- Fixed half of a drone arm's fold joint.
- Datum: arm tube's axis above the fold pin; s outward, h up, t across.
- Decks lie at h 28 and -37, inboard of s -62. Top: M5 at s -69 and -99, 8 mm pin at -84. Bottom: M5 at s -80 and -97, t ±12; 8 mm pins at s -74 and -97.
- The arm's 56 mm sleeve butts at s 10. Its tongue, 26 mm wide over its bushes, turns on an 8 mm pin at h -28 and folds down 90°.
- Latch lever: 14.6 mm between cheeks, on a 6 mm pivot at s -3, h 35, round a spring 8.3 mm long.
- A plug 46 long, 16 wide and 30 high lies inside at s -37. Leads enter from the inner end or from either side at s -81.
- Loads: 250 N m from thrust upward, 72 N m downward in a hard landing.
- 800 a year.

The plug and its leads ask for a hollow block, and the decks for flat faces 65 mm apart. An extruded 6061-T6 section gives both, 56 mm wide with a 46 x 39 mm hollow. The ends, fork and holes are milled, and the part is anodised.

Thrust closes the joint against the 8 mm roof. At a lever of about 50 mm from the pin, 250 N m makes 5 kN, and the pin sees 5,000 / 100 = 50 MPa in double shear. The fork is 26.2 mm wide, which leaves the tongue 0.2 mm of play.

The floor is 18 mm thick, so the M5 threads, 13 mm deep, stay blind. A 14 mm rib on the section is milled away except at the latch, where an 8.8 mm slot for the spring leaves two ears. The 28 x 24 mm lead window goes through both sides, so one shape serves every corner.

CAD program (build123d, mm):

```python
"""Arm root."""

from build123d import *

ARM_Z = 692
SLEEVE_D = 56
LUG_W = 24
DECK_LO = 655
DECK_HI = 720
BEAM_H = DECK_HI - DECK_LO
DOWEL_D = 8
ROOT_FROM, STOP_S, ROOT_CORNER, HEEL_R = -105, 10, 20, 12
ROOT_TOP, ROOT_BOTTOM = DECK_HI - ARM_Z, DECK_LO - ARM_Z
ROOT_VOID = (46, -19, 20, 15)  # width, floor, roof, corner
ROOT_WINDOW_S, ROOT_WINDOW = -81, (28, 24, 6.5)
ROOT_TOP_HOLES, ROOT_TOP_DOWELS = [(-69, 0), (-99, 0)], [(-84, 0)]
ROOT_BOTTOM_HOLES, ROOT_BOTTOM_DOWELS = [(s, t) for s in (-80, -97) for t in (-12, 12)], [(-74, 0), (-97, 0)]
ROOT_THREAD = 13
PIN_H = -28
PIN_D = 8
BUSH_T = 1
FORK_W, FORK_FROM, FORK_DEPTH, FORK_CORNER = LUG_W + 2 * BUSH_T + 0.2, -15, 20, 5.5
RIB_W = 14
RIB_TOP = 43
LATCH_AT = (-3, 35)
EAR_R = 7
EAR_SLOT = 8.8
LATCH_HOLE_D = 6.03
PORT_D = 9.73
PORT_PITCH = 0.907
PITCH = {3: 0.5, 4: 0.7, 5: 0.8, 6: 1, 8: 1.25, PORT_D: PORT_PITCH}
UP, DOWN = (Align.CENTER, Align.CENTER, Align.MIN), (Align.CENTER, Align.CENTER, Align.MAX)
FROM_Y = (Align.CENTER, Align.MIN)
Z = Vector(0, 0, 1)


def at(point, out):
    """A place on a face: its z points out of the material."""
    return Plane(Vector(point), z_dir=out).location


def drilled(places, d, depth):
    with Locations(*places):
        Cylinder(d / 2, depth, align=DOWN, mode=Mode.SUBTRACT)


def tapped(places, m, depth):
    """Blind threads, with two pitches of core hole below."""
    drilled(places, m, depth)
    drilled(places, m - PITCH[m], depth + 2 * PITCH[m])


def root_outline(play=0):
    with BuildSketch() as outline:
        with Locations((0, ROOT_TOP + play)):
            Rectangle(SLEEVE_D + 2 * play, BEAM_H + (40 if play else 0), align=(Align.CENTER, Align.MAX))
        fillet(outline.vertices().group_by(Axis.Y)[-1], ROOT_CORNER + play)
    return outline.sketch


def root_section():
    width, floor, roof, corner = ROOT_VOID
    with BuildSketch() as section:
        add(root_outline())
        fillet(section.vertices().group_by(Axis.Y)[0], 1.5)
        Rectangle(RIB_W, RIB_TOP, align=FROM_Y)
        with Locations((0, floor)):
            RectangleRounded(width, roof - floor, corner, align=FROM_Y, mode=Mode.SUBTRACT)
    return section.sketch


with BuildPart() as root:
    extrude(Plane.YZ.offset(ROOT_FROM) * root_section(), STOP_S - ROOT_FROM)
    with BuildSketch(Plane.XZ) as side:
        with Locations((ROOT_FROM, ROOT_BOTTOM)):
            Rectangle(STOP_S - ROOT_FROM, BEAM_H, align=Align.MIN)
        fillet(side.vertices().group_by(Axis.X)[-1].sort_by(Axis.Y)[0], HEEL_R)
        with Locations(LATCH_AT):
            Circle(EAR_R)
            Rectangle(2 * EAR_R, EAR_R, align=(Align.CENTER, Align.MAX))
            Circle(LATCH_HOLE_D / 2, mode=Mode.SUBTRACT)
        with Locations((ROOT_WINDOW_S, 0)):
            RectangleRounded(*ROOT_WINDOW, mode=Mode.SUBTRACT)
        with Locations((0, PIN_H)):
            Circle(PIN_D / 2, mode=Mode.SUBTRACT)
    extrude(amount=SLEEVE_D, both=True, mode=Mode.INTERSECT)
    with BuildSketch(Plane.XY.offset(ROOT_BOTTOM)):
        with Locations((FORK_FROM, 0)):
            RectangleRounded(40, FORK_W, FORK_CORNER, align=(Align.MIN, Align.CENTER))
    extrude(amount=FORK_DEPTH, mode=Mode.SUBTRACT)
    with Locations((LATCH_AT[0], 0, ROOT_TOP)):
        Box(3 * EAR_R, EAR_SLOT, 3 * EAR_R, align=UP, mode=Mode.SUBTRACT)
    for places, d in ((ROOT_TOP_HOLES, 5), (ROOT_TOP_DOWELS, DOWEL_D)):
        drilled([Pos(s, t, ROOT_TOP) for s, t in places], d, ROOT_TOP - ROOT_VOID[2] + 1)
    drilled([at((s, t, ROOT_BOTTOM), -Z) for s, t in ROOT_BOTTOM_DOWELS], DOWEL_D, ROOT_VOID[1] - ROOT_BOTTOM + 1)
    tapped([at((s, t, ROOT_BOTTOM), -Z) for s, t in ROOT_BOTTOM_HOLES], 5, ROOT_THREAD)

result = root.part
```
